Two finger levers, one on each side of a fan module's handle, release its latch when pinched. Datum: module axis, z = 0 at the handle's back face, z toward the user, x outward.

- Pivot: a pocket in the handle's nose at x = 4.9, z = 44.3, 1.4 mm wide and 7.4 mm long.
- Latch spring: an upright steel tongue at x = 18.2, 8 mm wide, 0.15 mm thick, ending at z = 14. The lever moves it 2.7 mm inward at z = 12, against 2.7 N, and the tongue bends as it moves.
- Outward stops: two lips at x = 18.2, z = 10.4 to 12.4, with 12.6 mm between them, in a channel 14 mm high.
- Inward stop: the handle's leg. Its outer face slopes from x = 17 at z = 0 to x = 5.5 at z = 34.5.
- Retention at the nose: a window at z = 39.6 to 43.8. At the centre plane its lower edge, y = −1.8, drops 0.8 mm and forms a step.
- Pinch up to 20 N per lever, with bare fingers.
- Any plastic V-0; 200,000 a year, for both sides.

Leverage comes first. The tongue is 32.3 mm from the pivot and the middle of the finger dish about 12 mm, so 2.7 N there needs a pinch of 7 N. The dish is 8.6 mm high and 1.2 mm deep. Close to the pivot, the last few millimetres of the tip give almost no leverage.

The lever is PC-ABS V0, 3.7 mm thick and 12.2 mm high. A round rib rocks in the nose's pocket. Beside it, a small hook snaps behind the step with a 0.7 mm barb. At the other end, ears spanning 13.7 mm bear on the lips.

The tongue slides into a sleeve between two offset jaws. The outer jaw is relieved by 30°, so it pushes with its edge while the tongue bends.

The jaws are formed from opposite sides, and a window in the dish lets steel reach the hook's catch. The mould therefore needs no slides. Turned by 180°, the same lever fits the other side, so one mould makes all 200,000.

The model, in FreeCAD:

```python
"""Lever."""

import FreeCAD as App
import Part
from FreeCAD import Vector
from math import radians, tan

FAN = 40
DRAFT = 0.6
SHEET = 0.15
TONGUE_X = 18.2
LIP_X = 18.2
LIP_L = 2
NOSE_END = 45.9
PIVOT_X, PIVOT_Z = 4.9, 44.3  # ahead of the whole finger dish
LEVER_FACE = [(20.2, 9.8), (20.1, 16.6), (10.6, 36), (9.7, 45.5)]
LEVER_T, LEVER_H, LEVER_KNEE_R, LEVER_TIP_R, LEVER_EDGE_R = 3.7, 12.2, 10, 2, 1.5
DISH_H, DISH_FROM, DISH_TO, DISH_DEPTH, DISH_CORNER, DISH_R = 8.6, 20.5, 44, 1.2, 3, 1.1
SLOT_Z, SLOT_L, SLOT_H = 12, 3, 8.6
JAWS, BRIDGE_X, BRIDGE_H, HEEL_CHAMFER = (17.8, TONGUE_X + SHEET / 2), 16, 10, 1.3
JAW_RELIEFS = (20, 30)  # inner, outer: the bent tongue bears on the outer jaw's edge alone, right to the stop
KNUCKLE_D, KNUCKLE_H, ROOT_X, PLAY = 1.2, 7.2, 7, 0.2
EAR_Z, EAR_T, EAR_SPAN = 10.8, 0.9, 13.7
HOOK_Y, HOOK_T, HOOK_Z, HOOK_W, HOOK_TIP, HOOK_BARB, HOOK_LAND = -1.7, 1.2, 41.4, 2.6, 1.8, 0.7, 0.4
CORE_WINDOW_H = 1.6


def slope(angle):
    return tan(radians(angle))


def prism(points, direction):
    return Part.Face(Part.makePolygon(points + points[:1])).extrude(direction)


def funnel(origin, width, height, length):
    """A rectangular core along X that widens by the draft."""
    spread = 2 * abs(length) * slope(DRAFT)
    ends = []
    for x, w, h in ((0, width, height), (length, width + spread, height + spread)):
        corners = [(-w / 2, -h / 2), (w / 2, -h / 2), (w / 2, h / 2), (-w / 2, h / 2), (-w / 2, -h / 2)]
        ends.append(Part.makePolygon([origin + Vector(x, y, z) for y, z in corners]))
    return Part.makeLoft(ends, True, True)


def knuckle():
    """The round rib on which a lever rocks."""
    root = Part.makeBox(
        ROOT_X - PIVOT_X, KNUCKLE_H, KNUCKLE_D, Vector(PIVOT_X, -KNUCKLE_H / 2, PIVOT_Z - KNUCKLE_D / 2)
    )
    rib = Part.makeCylinder(KNUCKLE_D / 2, KNUCKLE_H, Vector(PIVOT_X, -KNUCKLE_H / 2, PIVOT_Z), Vector(0, 1, 0))
    return rib.fuse(root)


def lever_band(inner, outer, reach):
    """The lever's plan between two depths under its outer face, extruded to both sides."""
    points = [(x - inner, z) for x, z in LEVER_FACE] + [(x - outer, z) for x, z in reversed(LEVER_FACE)]
    band = prism([Vector(x, -reach, z) for x, z in points], Vector(0, 2 * reach, 0))
    bottom, top = LEVER_FACE[0][1], LEVER_FACE[-1][1]
    knees = [
        e for e in band.Edges
        if abs(e.CenterOfMass.y) < 1 and bottom + 1 < e.CenterOfMass.z < top - 1
    ]
    return band.makeFillet(LEVER_KNEE_R, knees)


def sleeve():
    """The slot from outside and the pocket from inside; where they meet, two jaws hold the leaf's tongue."""
    cuts = []
    for way, jaw, relief in zip((1, -1), JAWS, JAW_RELIEFS):
        start = Vector(jaw - way * SLOT_L / 2, 0, SLOT_Z + way * SLOT_L / 2)
        normal = Vector(way, 0, way * slope(relief))
        beyond_jaw = Part.makeBox(FAN, FAN, FAN, Vector(0, -FAN / 2, -FAN / 2))
        beyond_jaw.Placement = App.Placement(Vector(jaw, 0, SLOT_Z), App.Rotation(Vector(1, 0, 0), normal))
        cuts.append(funnel(start, SLOT_H, SLOT_L, way * 2 * SLOT_L).common(beyond_jaw))
    return cuts


def core_window():
    """The window in the dish; the steel that comes through it forms the hook's square face."""
    return funnel(Vector(-PLAY / 2, HOOK_Y - CORE_WINDOW_H / 2, HOOK_Z), CORE_WINDOW_H, HOOK_W, FAN / 2)


def faces_inward(face):
    u0, u1, v0, v1 = face.ParameterRange
    return face.normalAt((u0 + u1) / 2, (v0 + v1) / 2).x < -0.7


dish_outline = Part.makeBox(FAN, DISH_H, DISH_TO - DISH_FROM, Vector(0, -DISH_H / 2, DISH_FROM))
dish_outline = dish_outline.makeFillet(
    DISH_CORNER, [e for e in dish_outline.Edges if abs(e.CenterOfMass.x - FAN / 2) < 1]
)
dish = lever_band(DISH_DEPTH, -LEVER_T, LEVER_H).common(dish_outline)
floor = [f for f in dish.Faces if faces_inward(f)]
rim = [
    e for f in floor for e in f.Edges
    if abs(e.CenterOfMass.y) > 1 or not DISH_FROM + 1 < e.CenterOfMass.z < DISH_TO - 1
]
dish = dish.makeFillet(DISH_R, rim)

# it springs up over the step in the nose, below the other lever's
barb, back = HOOK_Y - HOOK_BARB, HOOK_Y + HOOK_T
hook_plan = [
    (ROOT_X, HOOK_Y), (ROOT_X, back + PLAY / 2), (-HOOK_TIP, back - PLAY), (-HOOK_TIP, HOOK_Y + PLAY / 2),
    (-PLAY / 2 - HOOK_LAND, barb), (-PLAY / 2, barb), (-PLAY / 2, HOOK_Y),
]
hook = prism([Vector(x, y, HOOK_Z - HOOK_W / 2) for x, y in hook_plan], Vector(0, 0, HOOK_W))
narrowing = FAN * slope(DRAFT)
hook = hook.common(
    funnel(Vector(ROOT_X - FAN / 2, 0, HOOK_Z), LEVER_H - narrowing, HOOK_W - narrowing, FAN / 2)
)

lever = lever_band(LEVER_T, 0, LEVER_H / 2)
heel = [
    e for e in lever.Edges
    if abs(e.CenterOfMass.y) < 1 and e.CenterOfMass.z < EAR_Z and e.CenterOfMass.x < LIP_X
]
lever = lever.makeChamfer(HEEL_CHAMFER, heel)
tip = [e for e in lever.Edges if abs(e.CenterOfMass.y) > 1 and e.CenterOfMass.z > NOSE_END - 1]
lever = lever.makeFillet(LEVER_TIP_R, tip)
outline = [
    e for e in lever.Edges
    if abs(e.tangentAt(e.FirstParameter).x) < 0.9  # not along X
    and e.CenterOfMass.z > SLOT_Z
    and (abs(e.CenterOfMass.y) > 1 or e.CenterOfMass.z > NOSE_END - 1)
]
lever = lever.makeFillet(LEVER_EDGE_R, outline)
lever = lever.cut(dish)

bridge = Part.makeBox(LEVER_T / 2, BRIDGE_H, SLOT_L, Vector(BRIDGE_X, -BRIDGE_H / 2, SLOT_Z))
ears = Part.makeBox(EAR_T, EAR_SPAN, LIP_L, Vector(LIP_X - EAR_T, -EAR_SPAN / 2, EAR_Z))
lever = lever.fuse(bridge).fuse(ears)
for cut in sleeve():
    lever = lever.cut(cut)
lever = lever.fuse(knuckle()).fuse(hook).cut(core_window())

result = lever.removeSplitter()
Part.show(result)
```
